Toy-robot modules, 63 mm across and 7.5 mm high, stack in any order. This is a module's upper half. Heights are from the module's underside.

- The lower half ends at 3.75, with a bore of radius 30. Its hub reaches 2.0. The board's top is at 3.0, and it has a 14.4 mm hole in its middle.
- Two 2 mm thread-forming screws come from below at (0, ±16), with tips at 7.2.
- The next module has tabs 10 × 2 × 2 high, on radii 19.8, 23 and 26.2 at 300, 60 and 180°. It is turned until they drop. Meanwhile its pins, standing out 1 mm, must not touch.
- Twelve 2 mm contacts end flush on radius 13.5, from 15° in 30° steps.
- Three magnets, 2.6 × 3 with a 2 × 0.8 nose, show at radius 29.1, at 0, 120 and 240°. They must never come out.
- An M6 bolt clamps the stack with 80 N. A thin nut, 10 across flats, may sit below the face.
- Light shines through; 100,000 a year.

Light and knocks together call for clear polycarbonate, injection moulded with a 1.8 mm top.

Three ring tracks, 2.5 mm wide and 0.6 mm deep, guide the tabs. The tabs then hold the modules 1.4 mm apart, and the pins clear by 0.4 mm. At each tab's own angle the track opens into a slot right through the top, since the tab is 2 mm high. The slot leaves 0.15 mm on each side.

The magnets go in from below. Only the nose passes the face, through a 2.1 mm hole, and the lip round it takes the pull.

The bolt's clamp must not bend the thin top. A hub 14 mm across therefore runs down to the lower half's hub. It holds a hexagon 4.2 mm deep for the nut, over a 1.3 mm floor.

Two screw bosses end on the board and press it down. A lip enters the lower half by 0.75 mm and centres the lid. All of it pulls straight from the mould.

The part in CadQuery (millimetres):

```python
"""Module lid."""

import math
import cadquery as cq

FINE_DRAFT = 0.6  # ribs, bosses and bores
PLAY = 0.2  # between moulded pieces
BOSS_D = 4.6
MODULE_R, MODULE_H, SEAM, MODULE_EDGE = 31.5, 7.5, 3.75, 0.3
CASE_WALL = 1.5
LID_T = 1.8
LIP = 1
TABS = [(19.8, 300), (23, 60), (26.2, 180)]  # radius and angle
TAB_L = 10
TRACK_W = 2.5
TRACK_DEPTH = 0.6
CONTACTS, CONTACT_R, CONTACT_ANGLE = 12, 13.5, 15
PAD_HOLE = 2.4
MAGNET_D = 2
MAGNET_R = 29.1
MAGNET_BOSS_D = 4.4
MAGNET_BOSS_R = 28.9
MAGNET_BODY_D, MAGNET_NOSE, MAGNET_PLAY = 2.6, 0.8, 0.1  # stepped: it goes in from inside, and only its nose passes the face
CASE_SCREWS, CASE_PILOT = [(0, 16), (0, -16)], 1.7
RECESS_D, RECESS_DEPTH, NOTCH_D, CENTRE_HOLE = 14, 0.4, 2, 6.5
NUT_AF, NUT_DEPTH, NUT_FLOOR = 10, 4.2, 1.3  # every top face takes an M6 thin nut, ISO 4035
BOARD_Z = 2
BOARD_T = 1
BOARD_TOP = BOARD_Z + BOARD_T
CENTRE = [(0, 0)]


def lean(height, angle=FINE_DRAFT):
    return abs(height) * math.tan(math.radians(angle))


def polar(radius, angle):
    return radius * math.cos(math.radians(angle)), radius * math.sin(math.radians(angle))


CONTACT_SPOTS = [polar(CONTACT_R, CONTACT_ANGLE + k * 360 / CONTACTS) for k in range(CONTACTS)]
MAGNET_ANGLES = (0, 120, 240)
MAGNET_SPOTS = [polar(MAGNET_R, angle) for angle in MAGNET_ANGLES]
MAGNET_BOSS_SPOTS = [polar(MAGNET_BOSS_R, angle) for angle in MAGNET_ANGLES]


def post(d, root, tip, spots=CENTRE, draft=FINE_DRAFT):
    """A round boss or cored hole between two heights, d across at its tip and wider by the draft at its root."""
    cone = cq.Solid.makeCone(
        d / 2 + lean(tip - root, draft), d / 2, abs(tip - root), cq.Vector(0, 0, root), cq.Vector(0, 0, tip - root)
    )
    return cq.Workplane("XY").pushPoints(spots).eachpoint(lambda loc: cone.moved(loc))


def hole(d, z0, z1, spots=CENTRE):
    """A short straight hole."""
    return cq.Workplane("XY", origin=(0, 0, z0)).pushPoints(spots).circle(d / 2).extrude(z1 - z0)


def lead_in(d, z, spots, size=0.3):
    """A chamfer at the mouth of a hole that opens down at z."""
    cone = cq.Solid.makeCone(d / 2 + size, d / 2 - size, 2 * size, cq.Vector(0, 0, z), cq.Vector(0, 0, 1))
    return cq.Workplane("XY").pushPoints(spots).eachpoint(lambda loc: cone.moved(loc))


def ring(corners, span=360):
    """A section in the XZ plane, revolved about Z."""
    return cq.Workplane("XZ").polyline(corners).close().revolve(span, (0, 0, 0), (0, 1, 0))


def hexagon(across_flats):
    """The corners of a hexagon, the first on +x."""
    return [polar(across_flats / 2 / math.cos(math.radians(30)), 60 * k) for k in range(6)]


# The lid with the spigot that enters the lower case
under = MODULE_H - LID_T
outer = MODULE_R - CASE_WALL - 0.1
edge = MODULE_R - lean(MODULE_H - SEAM)
inner = outer - LIP - lean(under - SEAM + 1)
lid = ring(
    [
        (outer - LIP, BOARD_TOP),
        (outer - PLAY, BOARD_TOP),
        (outer, BOARD_TOP + PLAY),
        (outer, SEAM),
        (MODULE_R, SEAM),
        (edge, MODULE_H - MODULE_EDGE),
        (edge - MODULE_EDGE, MODULE_H),
        (0, MODULE_H),
        (0, under),
        (inner, under),
    ]
)
lid = lid.edges(cq.selectors.NearestToPointSelector((0, 0, under))).fillet(0.5)

# Its bosses press the board down and take the two screws
lid = (
    lid.union(post(BOSS_D - 0.2, under, BOARD_TOP, CASE_SCREWS))
    .cut(post(CASE_PILOT - 2 * lean(MODULE_H - BOARD_TOP), BOARD_TOP, MODULE_H, CASE_SCREWS))
    .cut(lead_in(CASE_PILOT, BOARD_TOP, CASE_SCREWS))
)

# Bosses of the nut and the magnets
nut_floor = MODULE_H - NUT_DEPTH
lid = lid.union(post(RECESS_D, MODULE_H - 1, nut_floor - NUT_FLOOR)).union(
    post(MAGNET_BOSS_D, MODULE_H - 1, SEAM, MAGNET_BOSS_SPOTS)
)

# Tracks with the pockets of their tabs
for radius, angle in TABS:
    r0, r1, floor = radius - TRACK_W / 2, radius + TRACK_W / 2, MODULE_H - TRACK_DEPTH
    lid = lid.cut(ring([(r0, MODULE_H), (r0 + 0.1, floor), (r1 - 0.1, floor), (r1, MODULE_H)]))
    span = math.degrees((TAB_L + 0.3) / radius)
    pocket = ring([(r0 + 0.1, MODULE_H), (r0 + 0.1, under), (r1 - 0.1, under), (r1 - 0.1, MODULE_H)], span)
    lid = lid.cut(pocket.rotate((0, 0, 0), (0, 0, 1), angle - span / 2))

# Centre recess with its notch
recess_floor = MODULE_H - RECESS_DEPTH
lid = lid.cut(post(RECESS_D, MODULE_H, recess_floor, draft=5)).cut(
    post(NOTCH_D, MODULE_H, recess_floor, [(-RECESS_D / 2 - 0.3, 0)], draft=5)
)

# The nut's hexagon
nut_pocket = (
    cq.Workplane("XY", origin=(0, 0, nut_floor))
    .polyline(hexagon(NUT_AF + 0.1))
    .close()
    .workplane(offset=NUT_DEPTH)
    .polyline(hexagon(NUT_AF + 0.1 + 2 * lean(NUT_DEPTH)))
    .close()
    .loft()
)
lid = lid.cut(nut_pocket).cut(hole(CENTRE_HOLE, nut_floor - NUT_FLOOR, MODULE_H))

# Holes for the pads
lid = lid.cut(hole(PAD_HOLE, under, MODULE_H, CONTACT_SPOTS)).cut(lead_in(PAD_HOLE, under, CONTACT_SPOTS, 0.4))

# Three stepped pockets that open at the back; the lip at the face takes the magnets' pull
shoulder = MODULE_H - MAGNET_NOSE
lid = lid.cut(hole(MAGNET_D + MAGNET_PLAY, shoulder, MODULE_H, MAGNET_SPOTS)).cut(
    post(MAGNET_BODY_D + MAGNET_PLAY, BOARD_TOP, shoulder, MAGNET_SPOTS)
)

result = lid
```
